- Swinging arm of a floor robot's drive wheel: it holds motor and gears and carries the wheel. One serves each side; 120,000 a year.
- Datum: the pivot, x toward the wheel axle at x = 60, z outward. It swings 21 degrees.
- Motor on the pivot axis: 24.4 mm can, face at z = 20.5, 6.4 mm nose, two M3 threads at y = ±8.5.
- Outer pivot: a fixed 28.85 mm bore in a wall from z = 44.5 to 46.5.
- Gears on 2 mm pins at x = 18 (tip radius 14.8, up to z = 17.2) and x = 36 (14.8, up to 13). Axle gear: tip radius 19.8, z = 3.2 to 8.2. It sits on the axle's collar, z = 5 to 12, which takes the axle's end thrust.
- A flat cover closes the gear room at z = 2 and holds the pins' other ends and the inner axle bush, z = 0.8 to 4.8.
- Outer axle bush: 9 × 6 × 4 mm, z = 24.2 to 28.2.
- Wheel: 70 mm, z = 22 to 42, hollow round the axle to z = 28.5.
- Worst wheel load 31 N. Dust and hair.

One moulding has to line up motor, pins, axle and pivot, so I mould it in PC-ABS, which shrinks little. It is symmetrical about the line from pivot to axle, so one mould serves both sides.

The outline wraps the gears with radii of 17 and 23 mm and 2 mm walls. It stays 12 mm above the floor under a 35 mm wheel radius.

A sleeve round the motor is also the outer pivot. It is 28.6 mm across in the fixed bore, about 0.26 mm loose. Two ribs on it stop 0.5 mm short of the wall and take end thrust.

The pins stand in blind 2.05 mm holes, so the cover traps them without clips.

The wheel's middle lies outside the outer bush, which therefore takes 31 × 29.2/23.4 = 39 N, or 1.6 MPa over 6 × 4 mm. Its press seat sits in a boss that reaches into the wheel's hollow, to keep that overhang short.

The part in CadQuery (millimetres):

```python
"""Gear case."""

from math import acos, cos, radians, sin, tan
import cadquery as cq

THIN = 2
RIB = 1.5
DRAFT = 0.6
PLAY = 0.25  # running clearance between mouldings
GRIP, SLIP = 0.06, 0.1  # interference of a press fit; play of a slip fit
CLEAR_D = 3.3
SMALL_PILOT_D = 1.75
PIVOT_X = 60
ARM_Y = 88
FINE = 0.6
PINION_TEETH = 12
WHEEL_TEETH = 48
PIN_XS = [k * FINE * (PINION_TEETH + WHEEL_TEETH) / 2 for k in (1, 2)]
ARM_ENDS, ARM_ROOM_Z, ARM_BACK_Z = [(0, 0, 17), (PIVOT_X, 0, 23)], (2, 18), 20.5
LAYER_A = (14.4, 17.2)
LAYER_B = (9.6, 13)
ARM_SCREWS = [(43, 17), (43, -17), (-11.5, 0)]
SLEEVE_D = 28.6
SLEEVE_Z = 48
WHEEL_MOTOR_D = 24.4
WHEEL_MOTOR_PITCH = 17
AXLE_D = 6
BUSH_D = 9
OUTER_BUSH_Z = (24.2, 28.2)
COLLAR_Z = (5, 12)
WELL_Y = (85.7, 132.5)


def hull(z, grow=0):
    """The two circles of the arm, joined by their outer tangents."""
    (xa, _, ra), (xb, _, rb) = ARM_ENDS
    angle = acos((ra - rb) / (xb - xa))
    ra, rb = ra + grow, rb + grow
    c, s = cos(angle), sin(angle)
    return (
        cq.Workplane("XY", origin=(0, 0, z))
        .moveTo(xa + ra * c, ra * s)
        .threePointArc((xa - ra, 0), (xa + ra * c, -ra * s))
        .lineTo(xb + rb * c, -rb * s)
        .threePointArc((xb + rb, 0), (xb + rb * c, rb * s))
        .close()
    )


def cones(places, d, start, end, draft=DRAFT):
    """Round prisms of diameter d at the start; they narrow by the draft as they go."""
    height = abs(end - start)
    cone = cq.Solid.makeCone(
        d / 2,
        d / 2 - height * tan(radians(draft)),
        height,
        cq.Vector(0, 0, start),
        cq.Vector(0, 0, end - start),
    )
    return cq.Workplane("XY").pushPoints(places).eachpoint(lambda loc: cone.moved(loc))


def bosses(places, d, root, tip):
    """The diameter is the size at the tip; the boss thickens toward its root."""
    return cones(places, d, tip, root, -DRAFT)


def bores(places, d, z0, z1):
    return cq.Workplane("XY", origin=(0, 0, z0)).pushPoints(places).circle(d / 2).extrude(z1 - z0)


def arm_boss(x, y, z0, z1):
    """A boss of the gear case, run into the wall."""
    length, width = (4.6, 6.6) if y else (7, 4.6)
    outline = cq.Sketch().rect(length, width).vertices().fillet(2.2)
    return (
        cq.Workplane("XY", origin=(x + (0 if y else -1.2), y * 1.06, z0))
        .placeSketch(outline)
        .extrude(z1 - z0, taper=-DRAFT)
    )


z0, z1 = ARM_ROOM_Z
body = hull(z0).extrude(ARM_BACK_Z - z0, taper=DRAFT)
body = body.cut(hull(z0, -THIN).extrude(z1 - z0, taper=DRAFT))
for x, y in ARM_SCREWS:
    body = body.union(arm_boss(x, y, z0, z1 + 1).intersect(hull(z0, -1).extrude(ARM_BACK_Z - z0)))
body = body.cut(cones(ARM_SCREWS, SMALL_PILOT_D, z0, z1 - 4))

# Sleeve round the motor: the outer pivot, with two thrust ribs
body = body.union(bosses([(0, 0)], SLEEVE_D - 0.06, ARM_BACK_Z - 1, SLEEVE_Z))
rib_height = WELL_Y[1] - ARM_Y - 0.5 - (ARM_BACK_Z - 1)
spread = 2 * rib_height * tan(radians(DRAFT))
ribs = (
    cq.Workplane("XY", origin=(0, 0, ARM_BACK_Z - 1))
    .pushPoints([(0, SLEEVE_D / 2 + 0.5), (0, -SLEEVE_D / 2 - 0.5)])
    .rect(RIB + spread, 3 + spread)
    .extrude(rib_height, taper=DRAFT)
)
body = (
    body.union(ribs)
    .cut(cones([(0, 0)], WHEEL_MOTOR_D + 0.15, ARM_BACK_Z, SLEEVE_Z + 1, -DRAFT))
    # The chamfer at the mouth of the sleeve
    .cut(cones([(0, 0)], WHEEL_MOTOR_D + 0.65 + 2 * 0.4, SLEEVE_Z, SLEEVE_Z - 0.6, 45))
    .cut(bores([(0, 0)], 8.9, z1 - 1, ARM_BACK_Z + 1))
    .cut(bores([(0, WHEEL_MOTOR_PITCH / 2), (0, -WHEEL_MOTOR_PITCH / 2)], CLEAR_D, z1 - 1, ARM_BACK_Z + 1))
)

# Blind seats, in which the cover traps the gear pins; the wheel hub shuts the outer bush in, the axle's collar the inner one
for x, layer in zip(PIN_XS, (LAYER_A, LAYER_B)):
    body = body.union(bosses([(x, 0)], 4.4, z1 + 1, layer[1] + PLAY))
body = body.cut(bores([(x, 0) for x in PIN_XS], 2 + SLIP / 2, z0, ARM_BACK_Z - 1.2))
for tip in (COLLAR_Z[1] + 0.2, OUTER_BUSH_Z[1]):
    body = body.union(bosses([(PIVOT_X, 0)], BUSH_D + 3.6, z1 + 1, tip))

# A press-fit bore with a lead-in
floor, mouth = OUTER_BUSH_Z
body = (
    body.cut(bores([(PIVOT_X, 0)], BUSH_D - GRIP, floor, mouth))
    .cut(cones([(PIVOT_X, 0)], BUSH_D + 0.6, mouth, mouth - 1.2, 16))
    .cut(cones([(PIVOT_X, 0)], AXLE_D + 1.6, mouth, COLLAR_Z[1]))
)

result = body
```
